A crank raises a robot's load platform by pushing a lever through one rod. The rod is yours.

Its two pins are parallel and 272 mm apart. Both carry a maintenance-free spherical bearing: 20 mm bore, 35 mm outside, outer ring 12 mm wide, ball 16 mm wide. At the lever, the rod runs between two cheeks 18 mm apart. At the crank, the disc's face is 2 mm from the ball, and a 42 mm washer lies against the ball's other side.

The rod pushes with up to 11.5 kN and swings a few degrees as the crank turns. Welded neighbours may leave the pins slightly out of line. The bearings must stay put without upkeep in a dusty, dry hall. One per robot, 300 a year.

With a spherical bearing at each end the rod carries pure push, so a flat bar is enough. I cut it from 12 mm S355, as thick as the bearings' outer rings, which leaves 3 mm to each lever cheek.

- The shank is 26 mm wide: 11.5 kN over 312 mm² is 37 MPa.
- Buckling across the flat: Euler's formula gives π² x 210,000 x 3,744 / 272² = 105 kN, but that is 336 MPa, too near the steel's yield of 355 MPa for it to hold. Johnson's gives 312 x 355 x (1 - 355 / (4 x 336)) = 82 kN, seven times the load.
- The eyes are 48 mm in diameter, with 6.5 mm of steel round each bearing, and run into the shank with 20 mm radii.
- Both seats are bored to 34.98 mm in one set-up. That keeps them parallel and 272 mm apart, and the light press fit holds the rings.
- Each bore has a 0.5 mm chamfer to start the bearing straight.

Zinc plating protects the plain faces.

CAD program (FreeCAD, mm):

```python
"""Connecting rod."""

import math

import FreeCAD as App
import Part
from FreeCAD import Vector

PIN_D = 20
GE_20 = (PIN_D, 35, 16, 12, 29)
BEARING_TIGHT = 0.02  # their seats are bored N7
ROD_L = 272
ROD_T = 12
ROD_EYE = 24
ROD_BORE = GE_20[1] - BEARING_TIGHT


def lead_in(shape, diameter, toward=Vector(0, 0, 1)):
    """Chamfers the mouths of the bores of that size which face that way."""
    mouths = [e for e in shape.Edges if isinstance(e.Curve, Part.Circle) and abs(2 * e.Curve.Radius - diameter) < 0.01]
    last = max(e.CenterOfMass.dot(toward) for e in mouths)
    return shape.makeChamfer(0.5, [e for e in mouths if abs(e.CenterOfMass.dot(toward) - last) < 0.01])


length = ROD_L
eye = ROD_EYE
bore = ROD_BORE
thickness = ROD_T
half_width = 26 / 2
fillet = 20

# Centres of the fillets between the eyes and the shank
y = half_width + fillet
x = math.sqrt((eye + fillet) ** 2 - y ** 2)
angle = math.degrees(math.atan2(y, x))

up = Vector(0, 0, 1)
profile = Part.Wire([
    Part.makeCircle(eye, Vector(0, 0, 0), up, angle, 360 - angle),
    Part.makeCircle(fillet, Vector(x, -y, 0), up, 90, 180 - angle),
    Part.makeLine(Vector(x, -half_width, 0), Vector(length - x, -half_width, 0)),
    Part.makeCircle(fillet, Vector(length - x, -y, 0), up, angle, 90),
    Part.makeCircle(eye, Vector(length, 0, 0), up, angle - 180, 180 - angle),
    Part.makeCircle(fillet, Vector(length - x, y, 0), up, 270, 360 - angle),
    Part.makeLine(Vector(length - x, half_width, 0), Vector(x, half_width, 0)),
    Part.makeCircle(fillet, Vector(x, y, 0), up, 180 + angle, 270),
])
bar = Part.Face(profile).extrude(Vector(0, 0, thickness))

for px in (0, length):
    bar = bar.cut(Part.makeCylinder(bore / 2, thickness + 2, Vector(px, 0, -1)))
bar = lead_in(bar, bore)

result = bar
Part.show(result)
```
